- A quarter of the lower wall of a sixteen-sided drum, 1,046 mm across flats. The drum turns round a barn robot and pushes feed.
- Datum: the drum's axis, and the lower edge of its rubber scraper (z = 0).
- Above: a steel ring of 508 mm radius, top face at z 377. It has an M8 thread at 496 mm radius over the middle of each flat. The upper wall's flange is clamped by the same screws.
- Inside: a steel hoop, 1,042 mm across flats, at z 83, with two M8 threads to a flat, 118 mm apart. At each seam it is cut back 2.05 mm over the first 30 mm of the next quarter's flat, which leaves room for a lap of one sheet.
- Outside: the scraper, up to z 100, held by the hoop's bolts. It can be reset 6 mm up or down. Metal must never touch the floor.
- Each quarter joins the next at a seam that must open from outside.
- Load: 1,770 N on one flat, at z 150.
- Acid silage, grit. 1,000 a year.

Acid feed rubs on this wall, so it is bare stainless 304, 1.9 mm thick, laser-cut and folded. One blank gives four flats of 208 mm, from z 45 to z 379.

The folds between the flats stiffen the thin sheet, and hoop and ring hold it below and above. With the whole push on one flat I estimate 130 MPa, still to be tested.

At the top each flat has its own inward flange, 40 mm wide, that lies on the ring. Gaps at the corners let the flanges be folded first and the flats after. Their holes are 10 mm, so that four panels find their places on one ring.

A 28 mm lap, set in by the sheet's thickness, goes under the next panel. It takes four M5 clinch nuts, so the seam opens from outside. The lower edge ends 45 mm up, behind the scraper and well off the floor.

The part in CadQuery (millimetres):

```python
"""Lower panel."""

import math
import cadquery as cq

SKIN = 1.9
CLEAR = {3: 3.4, 4: 4.5, 5: 5.5, 6: 6.6, 8: 9, 10: 11, 12: 13.5}
CLINCH = {4: (5.4, 7.9, 2), 5: (6.4, 8.7, 2), 6: (8.7, 11, 4)}  # shank, body, height
FACETS, PANELS, APOTHEM = 16, 4, 523
FACET_ANGLE, PANEL_FACETS = 360 / FACETS, FACETS // PANELS
SKIRT_LOW = 45
SEAM = 379
SEAM_FLANGE = 40
SKIRT_LAP = 28
SEAM_INSET = 14
LOWER_SCREWS = (127, 204, 281, 358)
SCRAPER_BOLT_Z = 83
SCRAPER_BOLT_SPAN = 118
TIER_SCREW_R = 496

RELIEF = 3
BEND_R = 2 * SKIN  # outside of a bend
FACET_HALF = APOTHEM * math.tan(math.pi / FACETS)
SETBACK = BEND_R * math.tan(math.pi / FACETS)  # from a corner of the skirt to the start of its bend


def polar(r, angle, z=0):
    return cq.Vector(r * math.cos(math.radians(angle)), r * math.sin(math.radians(angle)), z)


def facet(k):
    """The outer face of the k-th facet from a seam; x runs round the skirt and y up."""
    out = polar(1, (k + 0.5) * FACET_ANGLE - 90)
    return cq.Plane(origin=out * APOTHEM, xDir=cq.Vector(0, 0, 1).cross(out), normal=out)


def bend(axis, angle, length):
    """A bend round the normal of a plane, from its x direction on."""
    inner, outer = BEND_R - SKIN, BEND_R
    return (
        cq.Workplane(axis)
        .moveTo(inner, 0)
        .lineTo(outer, 0)
        .threePointArc(polar(outer, angle / 2).toTuple()[:2], polar(outer, angle).toTuple()[:2])
        .lineTo(*polar(inner, angle).toTuple()[:2])
        .threePointArc(polar(inner, angle / 2).toTuple()[:2], (inner, 0))
        .close()
        .extrude(length)
    )


def flange_half(depth, gap):
    """Half the width of a flange at a depth from the facet, with a gap to the mitre."""
    return (APOTHEM - depth) * math.tan(math.pi / FACETS) - gap / math.cos(math.pi / FACETS)


def pierce(body, plane, points, d, depth=8):
    """Round holes in the body, square to the plane."""
    return body.cut(cq.Workplane(plane).pushPoints(points).circle(d / 2).extrude(depth, both=True))


# the lap that goes under the next panel
lap_low, lap_high = SKIRT_LOW + 7, SEAM - 7
lap_start = -FACET_HALF - SKIN / math.tan(math.radians(FACET_ANGLE)) + SETBACK
lap_end = SKIRT_LAP - FACET_HALF
panel = (
    cq.Workplane(facet(PANEL_FACETS))
    .workplane(offset=-SKIN)
    .moveTo(lap_start, lap_low)
    .lineTo(lap_end, lap_low)
    .lineTo(lap_end, lap_high)
    .lineTo(lap_start, lap_high)
    .close()
    .extrude(-SKIN)
)

# four facets, each with an inward flange at the top
top = SEAM - BEND_R
for k in range(PANEL_FACETS):
    face = facet(k)
    last = k == PANEL_FACETS - 1

    left = -FACET_HALF if k == 0 else SETBACK - FACET_HALF
    right = FACET_HALF - SETBACK
    if last:
        right -= SKIN / math.sin(math.radians(FACET_ANGLE))
    outline = [(left, SKIRT_LOW), (right, SKIRT_LOW), (right, top - RELIEF), (right - RELIEF, top)]
    outline += [(left, top)] if k == 0 else [(left + RELIEF, top), (left, top - RELIEF)]
    flat = cq.Workplane(face).polyline(outline).close().extrude(-SKIN)

    # bend to the next facet, or to the lap
    low, high = (lap_low, lap_high) if last else (SKIRT_LOW, top - RELIEF)
    corner = bend(
        cq.Plane(origin=face.toWorldCoords((right, low, -BEND_R)), xDir=face.zDir, normal=(0, 0, 1)),
        FACET_ANGLE,
        high - low,
    )

    gap = 10 if last else 4
    flange = (
        cq.Workplane(cq.Plane(origin=face.toWorldCoords((0, SEAM, 0)), xDir=face.xDir, normal=(0, 0, 1)))
        .polyline(
            [
                (-flange_half(BEND_R, 4), BEND_R),
                (flange_half(BEND_R, gap), BEND_R),
                (flange_half(SEAM_FLANGE, gap), SEAM_FLANGE),
                (-flange_half(SEAM_FLANGE, 4), SEAM_FLANGE),
            ]
        )
        .close()
        .extrude(-SKIN)
    )
    flange_bend = bend(
        cq.Plane(
            origin=face.toWorldCoords((flange_half(BEND_R, gap), top, -BEND_R)),
            xDir=face.zDir,
            normal=face.xDir * -1,
        ),
        90,
        flange_half(BEND_R, 4) + flange_half(BEND_R, gap),
    )
    panel = panel.union(flat).union(corner).union(flange_bend).union(flange)

seam_holes = [(SEAM_INSET - FACET_HALF, z) for z in LOWER_SCREWS]
scraper_bolts = [(side * SCRAPER_BOLT_SPAN / 2, SCRAPER_BOLT_Z) for side in (-1, 1)]
tier_screws = [(facet(k).zDir * TIER_SCREW_R).toTuple()[:2] for k in range(PANEL_FACETS)]

panel = pierce(panel, facet(0), seam_holes, CLEAR[5])
panel = pierce(panel, facet(PANEL_FACETS), seam_holes, CLINCH[5][0])
for k in range(PANEL_FACETS):
    panel = pierce(panel, facet(k), scraper_bolts, CLEAR[8])
panel = pierce(panel, cq.Plane(origin=(0, 0, SEAM)), tier_screws, CLEAR[8] + 1)

result = panel
```
